Two flat stainless links curl the tip of a prosthetic finger. This pin anchors them to the knuckle, one link on each side.

Distances from the finger's mid-plane, alike on both sides:

1. The knuckle's aluminium cheeks reach from 4.5 to 5.8 mm and have 2.8 mm holes in line.
2. The links lie from 5.87 to 7.08 mm, with 2.8 mm eyes that turn on the pin through about 92 degrees.
3. Each link pushes or pulls with up to 110 N.
4. Between the cheeks two 0.6 mm cable cores pass beneath. Nothing may reach more than 1.6 mm from the pin's axis there.
5. It goes in from one side once the links are in place, and must come out again for repair. An M1.6 pan-head screw is available.
6. No lubrication after assembly. 800 a year.

The pin has to be open at one end to go in through links and cheeks, so I give it a head on one side and a screw on the other. The shank is 2.76 mm, 0.04 under the holes, and stays inside the cable's limit. It is 14.3 mm long, so head and screw stand 0.07 mm off the links and never clamp them. The head is 3.6 mm across and 0.9 thick. The other end is tapped M1.6, 4 mm deep.

Each link pulls 1.3 mm outside the middle of its cheek: 110 x 1.3 = 143 N mm, or about 78 MPa where the pin is drilled for the thread. Strength therefore doesn't choose the material; rubbing does. Stainless links would gall on a stainless pin once the grease has gone. Nickel silver doesn't, and it resists sweat and turns well.

CAD program (build123d, mm):

```python
"""Link axle."""

from build123d import *

PITCH = {1.6: 0.35, 2: 0.4, 2.5: 0.45, 3: 0.5}  # ISO metric coarse threads
PLAY = 0.04  # running fits, taken off the shaft
LINK_THREAD = 4
LINK_AXLE_D = 2.8
LINK_HEAD_D = 3.6
LINK_HEAD_H = 0.9
TIP_IN = 7.15


def outline(corners, plane):
    """A polygon; a third number rounds its corner."""
    with BuildSketch(plane) as sketch:
        Polygon(*[corner[:2] for corner in corners], align=None)
        for u, v, radius in (corner for corner in corners if len(corner) > 2):
            fillet(sketch.vertices().sort_by_distance((u, v, 0))[0], radius)
    return sketch.sketch


def rod(start, along, d, length, mode=Mode.ADD):
    with Locations(Plane(start, z_dir=along)):
        Cylinder(d / 2, length, align=(Align.CENTER, Align.CENTER, Align.MIN), mode=mode)


def hole(mouth, along, d, depth, sink=0.0):
    """A hole from its mouth, with a 90 degree countersink of diameter sink."""
    rod(mouth, along, d, depth, Mode.SUBTRACT)
    if sink:
        with Locations(Plane(mouth, z_dir=along)):
            Cone(sink / 2, d / 4, sink / 2 - d / 4, align=(Align.CENTER, Align.CENTER, Align.MIN), mode=Mode.SUBTRACT)


def tapped(mouth, along, size, depth):
    """A blind thread, with its core hole two pitches deeper."""
    hole(mouth, along, size, depth)
    hole(mouth, along, size - PITCH[size], depth + 2 * PITCH[size])


def turned(profile, axis=Axis.Z, mode=Mode.ADD):
    """A profile of (radius, place along the axis), revolved."""
    corners = profile if axis == Axis.Z else [(along, r) for r, along in profile]
    revolve(outline(corners, Plane.XZ), axis, mode=mode)


LINK_AXLE_R = (LINK_AXLE_D - PLAY) / 2
LINK_AXLE = [(0, TIP_IN), (LINK_AXLE_R, TIP_IN), (LINK_AXLE_R, -TIP_IN), (LINK_HEAD_D / 2, -TIP_IN), (LINK_HEAD_D / 2, -TIP_IN - LINK_HEAD_H), (0, -TIP_IN - LINK_HEAD_H)]

with BuildPart() as axle:
    turned(LINK_AXLE)
    tapped((0, 0, TIP_IN), (0, 0, -1), 1.6, LINK_THREAD)

result = axle.part
```
